A hand lock stops an axis by pushing a pin into a catch. Three locks a table make 90 pins a year. Distances are from the pin's nose.

The pin slides 14 mm in a greased 12 mm bore and makes half a turn on the way, led by a handle stem of 4.96 mm that stands crosswise in it at 45. A 4.5 mm spring ball, a quarter turn from the stem, must hold it at both ends of travel: it meets the pin at 22 when withdrawn and at 36 when shut. An inductive switch looks at the pin at 69 when withdrawn and must see steel.

Shut, the bore's mouth is at 12, and the catch's seat is 12.1 mm across its narrow way. Worst case, the catch pushes sideways with 4.6 kN at 3.5. The stem must come out for service.

Side load sets the material. At the bore's mouth 4.6 kN acts 8.5 mm away: 39 N m on 168 mm³ is about 230 MPa. 42CrMo4 carries that, and hardening from the nose to past the ball's seats keeps both from wearing. The tail stays soft for its thread.

The pin is ground centreless to 11.96 mm, which gives 0.04 mm of play for grease. It is 70 mm long, so the switch at 69 still faces steel. A 1 mm chamfer leads the nose into its seat.

Two 90° dimples, 4 mm wide, hold the ball. They lie at 22 and 36 on opposite sides, because the pin makes half a turn between them. The stem stands in a blind 5 mm cross hole, 9.5 deep, and an M5 thread from the tail takes a grub screw that clamps it and lets it out again.

The part in OpenSCAD (millimetres):

```openscad
// Lock pin, along z and withdrawn: z = 0 is the bore's mouth, the nose lies at z = -2 and the tail at z = -72.

$fn = 96;
eps = 0.01;

PITCH = 0.8;  // M5
CORE = 4.2;

LEAD_IN = 0.5;
PIN_D = 12;
PIN_PLAY = 0.04;
PIN_LIFT = 14;
// withdrawn, the nose clears the tilt catch's corners by 4 and the other catches by 5; shut, it enters 6 and 9
PIN_NOSE = -2;
PIN_TAIL = -72;
PIN_CHAMFER = 1;
CAM_Y = -40;
HANDLE_Y = CAM_Y - PIN_LIFT / 2;
HANDLE_D = 5;
HANDLE_SEAT = 18;  // length of the stem's dowel joint: the stem stands in the pin as a dowel does
HANDLE_REAMED = HANDLE_SEAT / 2 + 0.5;
// from the pin's tail onto the stem
SCREW_M = 5;
SCREW_LENGTH = 20;
SCREW_GRIP = -2.5;  // from the joint face up to the head's seat
SCREW_TAPPED = SCREW_LENGTH - SCREW_GRIP + 2 * PITCH;
SCREW_DRILLED = SCREW_TAPPED + 2 * PITCH;
DETENT_Y = -24;
DIMPLE_D = 4;
DIMPLES = [[DETENT_Y, -90], [DETENT_Y - PIN_LIFT, 90]];  // in the pin, 90 degrees

// A stepped hole down from z = 0: d to depth, then core to drilled, ending in the drill's cone.
module bore(d, depth, core, drilled) {
    rotate_extrude()
        polygon([
            [0, eps],
            [d / 2, eps],
            [d / 2, -depth],
            [core / 2, -depth],
            [core / 2, -drilled],
            [0, -drilled - 0.18 * core]
        ]);
}

module blank() {
    r = (PIN_D - PIN_PLAY) / 2;
    rotate_extrude()
        polygon([
            [0, PIN_NOSE],
            [r - PIN_CHAMFER, PIN_NOSE],
            [r, PIN_NOSE - PIN_CHAMFER],
            [r, PIN_TAIL + LEAD_IN],
            [r - LEAD_IN, PIN_TAIL],
            [0, PIN_TAIL]
        ]);
}

module lock_pin() {
    difference() {
        blank();

        for (dimple = DIMPLES)
            translate([0, 0, dimple[0]])
                rotate([dimple[1], 0, 0])
                    translate([0, 0, PIN_D / 2 - DIMPLE_D / 2])
                        cylinder(h = DIMPLE_D / 2, r1 = 0, r2 = DIMPLE_D / 2);

        // the handle's seat
        translate([0, 0, HANDLE_Y])
            rotate([0, -90, 0])
                translate([0, 0, PIN_D / 2])
                    bore(HANDLE_D, HANDLE_REAMED, HANDLE_D - 0.2, HANDLE_REAMED + 0.6);

        // the handle's screw
        translate([0, 0, PIN_TAIL])
            rotate([180, 0, 0])
                bore(SCREW_M, SCREW_TAPPED, CORE, SCREW_DRILLED);
    }
}

lock_pin();
```
